A toy vehicle driven by its rear wheels rests its nose on two free rollers, and it steers by skidding, so they must slide sideways on hard floors. Each turns on a 2 mm steel pin that stands out of the chassis wall 7.5 mm above the floor. The pin's head, 3.6 mm across and 0.8 mm thick, begins 6.4 mm from the wall, and the body's skirt stands 8.5 mm from it. A hand leaning on the nose may put 50 N on one roller. No one will oil it. The set needs 400,000 a year.

Sliding sideways rules out a rubber tread, and running dry on steel points to acetal, so tread and bearing are one moulded piece. The pin's height gives a diameter of 15 mm.

The tread is 6 mm wide and crowned: 15 mm across in the middle and 14.2 at the edges. The edges therefore do not dig in during a turn, and the mould can part at the crown. A 1.5 mm web joins tread and hub.

The hub is 6 mm long with a 2.2 mm bore. Under 50 N that is 50 / (2 × 6) = 4.2 MPa, modest for acetal. Its inner end is about 8 mm across, a broad face against the chassis wall that resists tilting. Its outer end is slimmer and stops short of the tread's edge, so the pin's head sits inside the roller. There is about 0.2 mm of play at each end.

The part in CadQuery (millimetres):

```python
"""Front roller.

It turns about z, which points away from the chassis; z = 0 is the tread's inner edge, 1.4 mm from the chassis wall.
"""

import cadquery as cq

WALL = 1.5
PLAY = 0.2                        # running clearance
LEAD = 0.3                        # lead-in of the bore, at its outer end
PIN = 2.0
ROLLER_D, ROLLER_W, ROLLER_Y = 15, 6, 36.3
CHASSIS_WIDE = 35


def turned(section):
    """A half section of (radius, z), revolved."""
    return cq.Workplane("XZ").polyline(section).close().revolve(360, (0, 0, 0), (0, 1, 0))


r, bore, hub = ROLLER_D / 2, (PIN + PLAY) / 2, CHASSIS_WIDE + 0.1 - ROLLER_Y
mid, head, web = ROLLER_W / 2, ROLLER_W - 1.2, WALL / 2

result = turned([(bore, hub), (3.9, hub), (4, mid - web), (r - 1.5, mid - web), (r - 1.4, 0), (r - 0.4, 0), (r, mid),
               (r - 0.4, ROLLER_W), (r - 1.4, ROLLER_W), (r - 1.5, mid + web), (2.4, mid + web), (2.35, head), (bore + LEAD, head), (bore, head - LEAD)])
```
